The collar joins a prosthetic hand's palm to its wrist, and comes off the wrist for repair. x runs toward the fingers from the fixed wrist's face (56 across), z to the back of the hand.

- Wrist core: 44 across, x 0.3 to 7, with keyways 6.2 wide down to y ±18.8. Its face is recessed to x 4.2 where |y| > 6 and z < 7.5, and pocketed for bolt heads.
- Core inserts for three radial M2.5 × 8 screws: x 4, at 49°, 180°, −49°.
- Palm: rear face x 9, with a groove of half width 9.6 there and 11.6 at x 13, open upward from z −12. M2 inserts at (±9, −17) and (±15, 3).
- A latch tab, 18 × 5.2, x 0.3 to 5.5, passes out at the top and sinks 2.
- Plug 8.4 × 4.4, x 7 to 9.4, its lead rising toward z.
- Load: 80 N crosswise at x 85.
- 150 a year.

With the forearm level, 80 N acts 76 mm ahead of the palm's face and bends the joint with 6.1 N m. Over the 20 mm between bolt rows that is about 150 N a bolt before prying.

The collar is a cup in solid PETG, printed on its rim with the bore upright. The bore is 44.3, for a sliding fit on the core. Two keys, 6 wide, take the twist. The three radial screws hold the collar on and pass the bending to the core: 80 N at 81 mm is 6.5 N m. When the load pushes toward the back of the hand, the one screw at 180° holds nearly all of it, about 150 N over the core's 44 mm. On the 2.85 of wall under its head that is some 21 MPa, against about 45 at which PETG yields.

The end wall is 1.8 thick in the middle, where the core leaves no room. Behind the dovetail's flanks and the bolts it is 4.3, because the bending enters there. The dovetail rail is 20 long and 4 high, with blunted edges, and locates the palm before any bolt goes in. Its open top end would be pulled apart by the load, so two of the four M2 × 8 bolts sit beside it. A channel through the rail lets the lead climb to the circuit board.

The part in CadQuery (millimetres):

```python
"""Hand collar."""

import math

import cadquery as cq

PLAY = 0.2  # between printed pieces
FAR_OUT = 60  # how far a cutter reaches past its work
PALM_X = 9
REAR_WALL_X = 13
SPLIT_Z = 8
WRIST_D = 56
WRIST_R = WRIST_D / 2
COLLAR = [(PLAY, WRIST_R), (5, 27.1), (PALM_X, 27.3)]
ROTOR_R, ROTOR_X = 22, (0.3, 7)
COLLAR_SCREW_X, COLLAR_SCREW_ANGLES, COLLAR_SEAT_R = 4, (49, 180, -49), 25
KEY_WIDTH, KEY_DEPTH = 6, 3
BRACE_Y = 6.5
BRACE_TOP = 7
BRACE_DEPTH = 2.5
BOLT_SEAT_X = ROTOR_X[1] + PLAY - BRACE_DEPTH
DOVETAIL, DOVETAIL_BOTTOM = (9.5, 11.5), -12  # half widths at root and face
LOW_BOLTS, HIGH_BOLTS = [(-9, -17), (9, -17)], [(-15, 3), (15, 3)]  # the high ones hold the open end of the printed dovetail
DOVETAIL_BOLTS = LOW_BOLTS + HIGH_BOLTS
SLIDER_THICK = 5.2
TAB_WIDTH = 18
CONNECTOR = (8.4, 4.4)


def block(x0, x1, y0, y1, z0, z1):
    center = ((x0 + x1) / 2, (y0 + y1) / 2, (z0 + z1) / 2)
    return cq.Workplane("XY", origin=center).box(abs(x1 - x0), abs(y1 - y0), abs(z1 - z0))


def around(x, angle, r):
    """A place on the wrist whose z points outward; angle counts from the back of the hand toward the little finger."""
    y, z = math.sin(math.radians(angle)), math.cos(math.radians(angle))
    return cq.Plane(origin=(x, r * y, r * z), xDir=(1, 0, 0), normal=(0, y, z))


bore, wall_x, (wide, high) = ROTOR_R + 0.15, ROTOR_X[1] + PLAY, CONNECTOR
root, face = DOVETAIL
rail = (
    cq.Workplane("XY", origin=(0, 0, DOVETAIL_BOTTOM))
    .polyline([
        (PALM_X - 0.5, -root + 0.25),
        (REAR_WALL_X + 0.5, -face - 0.25),
        (REAR_WALL_X + 0.5, face + 0.25),
        (PALM_X - 0.5, root - 0.25),
    ])
    .close()
    .extrude(SPLIT_Z - DOVETAIL_BOTTOM)
    .intersect(block(PALM_X - 1, REAR_WALL_X, 0.4 - face, face - 0.4, -20, 20))  # blunts its edges
)
braces = (
    cq.Workplane("YZ", origin=(BOLT_SEAT_X, 0, 0))
    .circle(bore + 1)
    .extrude(wall_x + 0.5 - BOLT_SEAT_X)
    .cut(block(0, PALM_X, -BRACE_Y, BRACE_Y, -FAR_OUT, FAR_OUT))
    .cut(block(0, PALM_X, -FAR_OUT, FAR_OUT, BRACE_TOP, FAR_OUT))
)
collar = (
    cq.Workplane("XZ")
    .polyline([*COLLAR, (PALM_X, 0), (wall_x, 0), (wall_x, bore), (PLAY + 0.5, bore), (PLAY, bore + 0.5)])
    .close()
    .revolve(360, (0, 0, 0), (1, 0, 0))
    .union(rail)
    .union(braces)
)
for side in (-1, 1):
    collar = collar.union(
        block(1, wall_x + 0.5, side * (ROTOR_R - KEY_DEPTH), side * (bore + 1), -KEY_WIDTH / 2, KEY_WIDTH / 2)
    )
collar = (
    collar
    .cut(block(0, ROTOR_X[0] + SLIDER_THICK + 0.4, -TAB_WIDTH / 2 - 0.3, TAB_WIDTH / 2 + 0.3, 15, 40))
    .cut(block(wall_x - 1, 20, -wide / 2 - 0.1, wide / 2 + 0.1, -high / 2 - 0.1, high / 2 + 0.1))
    .cut(block(PALM_X + 0.6, 20, -wide / 2 - 0.4, wide / 2 + 0.4, -high / 2 - 0.4, 20))  # the lead's way to the board
    .cut(
        cq.Workplane("YZ", origin=(BOLT_SEAT_X, 0, 0))
        .pushPoints(DOVETAIL_BOLTS)
        .circle(2.4 / 2)
        .extrude(PALM_X + 1 - BOLT_SEAT_X)
    )
)
for a in COLLAR_SCREW_ANGLES:
    seat = cq.Workplane(around(COLLAR_SCREW_X, a, COLLAR_SEAT_R))
    collar = collar.cut(seat.circle(2.9 / 2).extrude(-5)).cut(seat.circle(5 / 2).extrude(5))

result = collar
```
